The last gear of a toy's drive turns the right-hand disc directly and the left-hand one through a steel pin, at 110 rpm and with 29 N mm at stall. All distances run outward from the gear case's middle: a loose gear ends at 5.55 mm; a nylon pinion (15 teeth, module 0.5, shift +0.2), 11.25 mm from this axis, spans 5.5 to 8.05 mm and must be slowed 2:1; the case wall, from 8.2 to 9.7 mm, has a 5.6 mm hole as the bearing; and hobby wheels must fit outside on a 5.4 mm shaft with flats 3.7 mm apart that ends at 18.5 mm. The pin ends at 11.5 mm and a push-in axle starts at 12.8 mm, both 2 mm thick with two flats 1.4 mm apart over 4.3 mm, and the disc brings a side load of 5 N at 33.7 mm; 200,000 a year.

Gear and shaft are one acetal moulding, so the torque needs no joint between them. Acetal runs well on the nylon pinion and in the plain case hole.

The 30-tooth wheel is 2 mm wide. A 7.6 mm collar behind it meets the case wall with 0.15 mm of play, and a short hub does the same toward the loose gear.

Two keyed seats enter from the ends. The pin's is 0.04 mm tight, for a press at the works. The axle's has 0.05 mm of play and four narrow lands, 0.08 mm tight, which crush under a hand push. Both seats have their flats parallel to the shaft's own, which leaves about 1.1 mm of wall beside them.

Between the seats 1.3 mm stays solid and stops both pieces. Where the shaft's own flats begin, 23.3 mm from the side load, the stress is at most 5 x 23.3/10.2 = 11 MPa. Three gates feed a web sunk 0.6 mm below the wheel's face.

The part in CadQuery (millimetres):

```python
"""Output gear."""

from math import acos, cos, degrees, pi, radians, sin, sqrt, tan
import cadquery as cq

DRAFT = 0.6
LEAD_IN = 0.3
CASE_HALF = 9.4
CASE_WALL = 1.2
CASE_INSIDE = CASE_HALF - CASE_WALL
MODULE, PRESSURE, BACKLASH = 0.5, radians(20), 0.12
LONG_TEETH = 0.25  # modules added to the wheels' tips and the pinions' roots, to keep the meshes across all play
MID_WHEEL = (30, -0.2)
OUTPUT_Y = 5.85
FACE_W, HUB_D, END_PLAY = 2, 4.2, 0.15
WEB_IN, WEB_RIM, WEB_SINK = 3, 2, 0.6  # a wheel's web is sunk between hub and rim, and the gates' stubs stand in there
FIRST_END = 5.55
GEAR_END = CASE_INSIDE - END_PLAY
PIN_D = 2
OUTPUT_PIN_L = 23
PIN_GRIP = 0.04
KEY_FLATS, KEY_L, KEY_RAMP = 1.4, 4.3, 0.4  # two flats on each end of the output pin and the axles carry the torque and keep the discs in phase
PUSH_PLAY, LAND_W, LAND_RAMP = 0.05, 0.4, 0.5  # an axle's seats have play, and grip it with four narrow lands
LAND_GRIP = 0.08
SHAFT_LAND_L = 1.5
SHAFT_D = 5.4
SHAFT_FLATS = 3.7
SHAFT_END = 18.5
FLAT_FROM = 10.4
COLLAR_D, COLLAR_T = 7.6, 1.1
DISC_Y = 31.7
AXLE_STOP = 5.1
AXLE_L = 24
AXLE_FROM = DISC_Y + AXLE_STOP - AXLE_L


def turned(points):
    """A profile of (radius, z) points, revolved about z."""
    return cq.Workplane("XZ").polyline(points).close().revolve(360, (0, 0), (0, 1))


def bore(d, depth):
    """A hole along z that stands on z = 0, with a lead-in at its mouth."""
    return turned([(0, depth), (d / 2 + 0.2, depth), (d / 2, depth - LEAD_IN), (d / 2, 0), (0, 0)])


def keyed_seat(mouth, floor, play, land_l=0):
    """A seat along z for a pin's end, whose flats look along y; a ramp leads them in. With land_l, four lands of that length near the floor grip the pin."""
    depth, half = abs(mouth - floor), (KEY_FLATS + play) / 2
    flat = (
        cq.Workplane("YZ")
        .polyline([(half, 0), (PIN_D, 0), (PIN_D, KEY_L), (half + KEY_RAMP, KEY_L), (half, KEY_L - KEY_RAMP)])
        .close()
        .extrude(PIN_D, both=True)
    )
    seat = bore(PIN_D + play, depth).cut(flat).cut(flat.mirror("XZ"))
    if land_l:
        def land(r):
            return [(r - LAND_GRIP / 2, 0), (PIN_D, 0), (PIN_D, land_l + LAND_RAMP), (r + play, land_l + LAND_RAMP), (r - LAND_GRIP / 2, land_l)]

        round_lands = turned(land(PIN_D / 2)).intersect(
            cq.Workplane("XY").box(3 * PIN_D, LAND_W, KEY_L, centered=(True, True, False))
        )
        flat_land = cq.Workplane("YZ").polyline(land(KEY_FLATS / 2)).close().extrude(LAND_W / 2, both=True)
        seat = seat.cut(round_lands).cut(flat_land).cut(flat_land.mirror("XZ"))
    if mouth < floor:
        seat = seat.rotate((0, 0, 0), (0, 1, 0), 180)
    return seat.translate((0, 0, floor))


def involute(angle):
    return tan(angle) - angle


def half_tooth(wheel, r):
    """Half the angle that a tooth fills at radius r."""
    teeth, shift = wheel
    pitch_r = MODULE * teeth / 2
    thick = MODULE * (pi / 2 + 2 * shift * tan(PRESSURE)) - BACKLASH / 2
    return thick / (2 * pitch_r) + involute(PRESSURE) - involute(acos(min(pitch_r * cos(PRESSURE) / r, 1)))


def gear(wheel, z, width, addendum=1 + LONG_TEETH, dedendum=1.25):
    """A disc with involute teeth, from z upward."""
    teeth, shift = wheel
    root, tip = (MODULE * (teeth / 2 + shift + k) for k in (-dedendum, addendum))
    start = MODULE * teeth / 2 * cos(PRESSURE)
    radii = [start + (tip - start) * f for f in (0, 0.15, 0.4, 0.7, 1)]

    def at(r, side, n):
        angle = 2 * pi * n / teeth + side * half_tooth(wheel, r)
        return (-r * sin(angle), r * cos(angle))

    outline = cq.Workplane("XY", origin=(0, 0, z)).moveTo(*at(root, -1, 0))
    for k in range(teeth):
        outline = (
            outline.lineTo(*at(start, -1, k))
            .spline([at(r, -1, k) for r in radii[1:]], includeCurrent=True)
            .lineTo(*at(tip, 1, k))
            .spline([at(r, 1, k) for r in radii[-2::-1]], includeCurrent=True)
            .lineTo(*at(root, 1, k))
            .lineTo(*at(root, -1, k + 1))
        )
    return outline.close().extrude(width)


def web_out(wheel):
    """Where a wheel's sunk web meets its rim."""
    return MODULE * wheel[0] / 2 - WEB_RIM


def sunk_web(wheel):
    return turned([(WEB_IN, 0), (web_out(wheel), 0), (web_out(wheel) - LEAD_IN, WEB_SINK), (WEB_IN + LEAD_IN, WEB_SINK)])


def shaft_end(inner):
    """An output shaft end with its collar, from inner outward; z is the distance from the case's seam."""
    collar_from = GEAR_END - COLLAR_T
    hub_r = HUB_D / 2 + 0.1
    r, half = SHAFT_D / 2, SHAFT_FLATS / 2
    x = sqrt(r**2 - half**2)
    flats = (
        cq.Workplane("XY", origin=(0, 0, FLAT_FROM))
        .moveTo(-x, -half)
        .lineTo(x, -half)
        .threePointArc((r, 0), (x, half))
        .lineTo(-x, half)
        .threePointArc((-r, 0), (-x, -half))
        .close()
        .extrude(SHAFT_END - FLAT_FROM, taper=DRAFT)
        .faces(">Z")
        .edges()
        .chamfer(0.2)
    )
    return turned([
        (0, inner),
        (hub_r - (collar_from - inner) * tan(radians(DRAFT)), inner),
        (hub_r, collar_from),
        (COLLAR_D / 2, collar_from),
        (COLLAR_D / 2, GEAR_END),
        (r, GEAR_END),
        (r, FLAT_FROM),
        (0, FLAT_FROM),
    ]).union(flats)


inner = FIRST_END + END_PLAY

# Blind keyed seats: the output pin is pressed to the bottom of one, and an axle pushed to the bottom of the other.
pin_seat = keyed_seat(inner, OUTPUT_PIN_L / 2, -PIN_GRIP)
axle_seat = keyed_seat(SHAFT_END, AXLE_FROM, PUSH_PLAY, SHAFT_LAND_L)

result = (
    shaft_end(inner)
    .union(gear(MID_WHEEL, OUTPUT_Y, FACE_W))
    .cut(sunk_web(MID_WHEEL).translate((0, 0, OUTPUT_Y)))
    .cut(pin_seat)
    .cut(axle_seat)
)
```
